- The last face of a robot arm, to which grippers and polishing tools are bolted. Tools are changed often.
- Tool side, with the fixings of ISO 9409-1-50-4-M6: four M6 threads on a 50 mm circle at 45°, a 31.5 H7 recess and a 6 mm pin hole on the same circle at 0°.
- Robot side: a reducer's output, 88 mm across, standing 4 mm proud of its fixed case. It has eight M6 threads on a 74 mm circle, the first at 22.5°. The case's nose is 103 mm across.
- Nothing of the flange may stand above the tool face.
- Loads: 300 N in any direction, 67 N m of torque about the axis.
- The flange's zero position is set with a 5 mm gauge plate at its rim.
- Grinding dust and damp; the face can't be painted.
- 300 a year.

Frequent tool changes wear threads and recess, so the flange is C45 steel, turned, then drilled and milled. The bare steel is kept oiled against rust.

A recess, 88 mm across and 3 mm deep, centres it on the reducer's output. The output stands 4 mm proud, so 1 mm stays free between the turning flange and the fixed case. The outside is 100 mm, just within the case's nose.

From output to tool face it measures 21 mm. That holds the eight M6 heads in pockets 8 mm deep, 2 mm under the face, with 13 mm of steel below them. The M6 tool threads are 11 mm deep and don't break through. At 22.5° the pockets lie between the tool threads, with nearly 8 mm of steel between.

A 25 mm bore through the middle saves weight. A 5 mm slot at the rim takes the gauge plate.

The model, in FreeCAD:

```python
"""Tool flange."""

import math

import FreeCAD as App
import Part
from FreeCAD import Vector

PITCH = {3: 0.5, 4: 0.7, 5: 0.8, 6: 1, 8: 1.25, 10: 1.5, 12: 1.75, 16: 2}
TAP_DRILL = {3: 2.5, 4: 3.3, 5: 4.2, 6: 5, 8: 6.8, 10: 8.5, 12: 10.2, 16: 14}
CLEARANCE = {3: 3.4, 4: 4.5, 5: 5.5, 6: 6.6, 8: 9, 10: 11, 12: 13.5, 16: 17.5}
SPOT_FACE = {4: 8.5, 5: 10, 6: 12, 8: 15, 10: 18, 12: 20, 16: 26}
LEAD = 0.5
ZERO_SLOT = (5, 3, 22)  # width, depth and run; a gauge plate enters the two slots of a joint at its zero


class Screws:
    """A group of cap screws: the places where their heads bear, thread, length and the thickness that they clamp."""

    def __init__(self, places, m, length, grip=0):
        self.places = places
        self.m = m
        self.length = length
        self.grip = grip

    @property
    def mouths(self):
        return [place - Vector(0, 0, self.grip) for place in self.places]

    @property
    def pitch(self):
        return PITCH[self.m]

    @property
    def tap_drill(self):
        return TAP_DRILL[self.m]

    @property
    def depth(self):
        return math.ceil(self.length - self.grip + 2 * self.pitch)


def polar(r, angle):
    return r * math.cos(math.radians(angle)), r * math.sin(math.radians(angle))


def ring(pcd, count, z, start=0):
    return [Vector(*polar(pcd / 2, start + 360 * k / count), z) for k in range(count)]


WRIST_L = 170
J6_OUT, J6_OUT_Z = 88, 39
WRIST_Z = -110
TOOL_D, TOOL_RECESS = 100, 3
TOOL_T = WRIST_L + WRIST_Z - J6_OUT_Z
TOOL_PCD, TOOL_PILOT, TOOL_PILOT_DEPTH, TOOL_PIN, TOOL_PIN_DEPTH = 50, 31.5, 6, 6, 8  # ISO 9409-1-50-4-M6
TOOL_ZERO = Vector(TOOL_D / 2 - 6, 0, TOOL_T)
TOOL_SCREWS = Screws(ring(74, 8, TOOL_T - 8, 22.5), 6, 25, TOOL_T - 8)
TOOL_HOLES = Screws(ring(TOOL_PCD, 4, TOOL_T, 45), 6, 9)


def turn(points):
    """Revolves (radius, z) points about the z axis."""
    corners = [Vector(r, 0, z) for r, z in points]
    profile = Part.Face(Part.makePolygon(corners + corners[:1]))
    return profile.revolve(Vector(0, 0, 0), Vector(0, 0, 1), 360)


def drill(shape, places, d, depth):
    for place in places:
        shape = shape.cut(Part.makeCylinder(d / 2, depth, place - Vector(0, 0, depth)))
    return shape


def clear(shape, screws):
    return drill(shape, screws.places, CLEARANCE[screws.m], screws.grip)


def sink(shape, screws, height):
    for place in screws.places:
        shape = shape.cut(Part.makeCylinder(SPOT_FACE[screws.m] / 2, height, place))
    return shape


def tap(shape, screws):
    shape = drill(shape, screws.mouths, screws.m, screws.depth)
    return drill(shape, screws.mouths, screws.tap_drill, screws.depth + 2 * screws.pitch)


def zero_slot(shape, place):
    """Its round end lies at the place, and it runs out along x."""
    width, depth, run = ZERO_SLOT
    r = width / 2
    end = Part.Arc(Vector(0, r, 0), Vector(-r, 0, 0), Vector(0, -r, 0)).toShape()
    sides = Part.makePolygon([Vector(0, -r, 0), Vector(run, -r, 0), Vector(run, r, 0), Vector(0, r, 0)])
    slot = Part.Face(Part.Wire([end] + sides.Edges)).extrude(Vector(0, 0, 2 * depth))
    return shape.cut(slot.translated(place - Vector(0, 0, depth)))


C = LEAD
TOOL_FLANGE = [(J6_OUT / 2 + C, -TOOL_RECESS), (TOOL_D / 2 - C, -TOOL_RECESS), (TOOL_D / 2, C - TOOL_RECESS), (TOOL_D / 2, TOOL_T - 1), (TOOL_D / 2 - 1, TOOL_T), (TOOL_PILOT / 2 + C, TOOL_T), (TOOL_PILOT / 2, TOOL_T - C),
               (TOOL_PILOT / 2, TOOL_T - TOOL_PILOT_DEPTH), (12.5, TOOL_T - TOOL_PILOT_DEPTH), (12.5, 0), (J6_OUT / 2, 0), (J6_OUT / 2, C - TOOL_RECESS)]
TOOL_PIN_AT = Vector(TOOL_PCD / 2, 0, TOOL_T)

part = turn(TOOL_FLANGE)
part = clear(part, TOOL_SCREWS)
part = sink(part, TOOL_SCREWS, 10)
part = tap(part, TOOL_HOLES)
part = drill(part, [TOOL_PIN_AT], TOOL_PIN, TOOL_PIN_DEPTH)
part = zero_slot(part, TOOL_ZERO)

result = part
Part.show(result)
```
